Your part holds a sensor stack down in a stainless steel housing and can be undone for service.

Heights are from a stop shoulder in the housing. The shoulder is flat from 32.5 to 35.2 mm diameter. The housing's M35 × 1 thread runs from 2 mm up to 5.88 mm, where the housing ends; nothing may stand above that, because spacers overhang the thread. The stack's top is a plastic ring, 27.5 mm inside and 32.3 mm outside, level with the shoulder. It pushes up with as much as 470 N. A shield 24.8 mm across and its wires come up through the middle.

The part is tightened to 10 N m against the shoulder, from above. Air, 0 to 60 °C, 2,000 a year.

At 10 N m the thread pulls with about 10/(0.2 × 0.035) = 1.4 kN, three times the stack's 470 N, so the ring stays on its shoulder in an overload.

It is 5.5 mm high, which keeps it 0.38 mm below the housing's top and engages 2.8 mm of thread. The 27.5 mm bore matches the plastic ring's, so that ring is backed across its whole face, and the shield passes with 1.35 mm all round.

Chamfers of 0.7 mm go just below the thread's root and help it start. They leave a contact band from 32.5 to 33.6 mm on the shoulder, 57 mm², so the preload gives 25 MPa there. Four slots, 3 mm wide and 1.5 mm deep, take a pronged key that reaches round the shield.

I turn it from hollow bar in stainless 303 and mill the slots. Stainless on stainless can gall, so the ring is driven slowly; a spot of low-strength thread locker secures it.

The model, in FreeCAD:

```python
"""Threaded ring."""

import FreeCAD as App
import Part
from FreeCAD import Vector

COLLAR_D = 48
THREAD_D = 35
RING_BORE = 27.5
RETAINER_H, THREAD_CHAMFER, SLOT_W, SLOT_H = 5.5, 0.7, 3, 1.5

retainer = Part.makeCylinder(THREAD_D / 2, RETAINER_H)
rims = [e for e in retainer.Edges if isinstance(e.Curve, Part.Circle)]
retainer = retainer.makeChamfer(THREAD_CHAMFER, rims)
retainer = retainer.cut(Part.makeCylinder(RING_BORE / 2, RETAINER_H))

slot = Part.makeBox(COLLAR_D, SLOT_W, SLOT_H,
                    Vector(-COLLAR_D / 2, -SLOT_W / 2, RETAINER_H - SLOT_H))
for angle in (0, 90):
    retainer = retainer.cut(slot.rotated(Vector(0, 0, 0), Vector(0, 0, 1), angle))

result = retainer
Part.show(result)
```
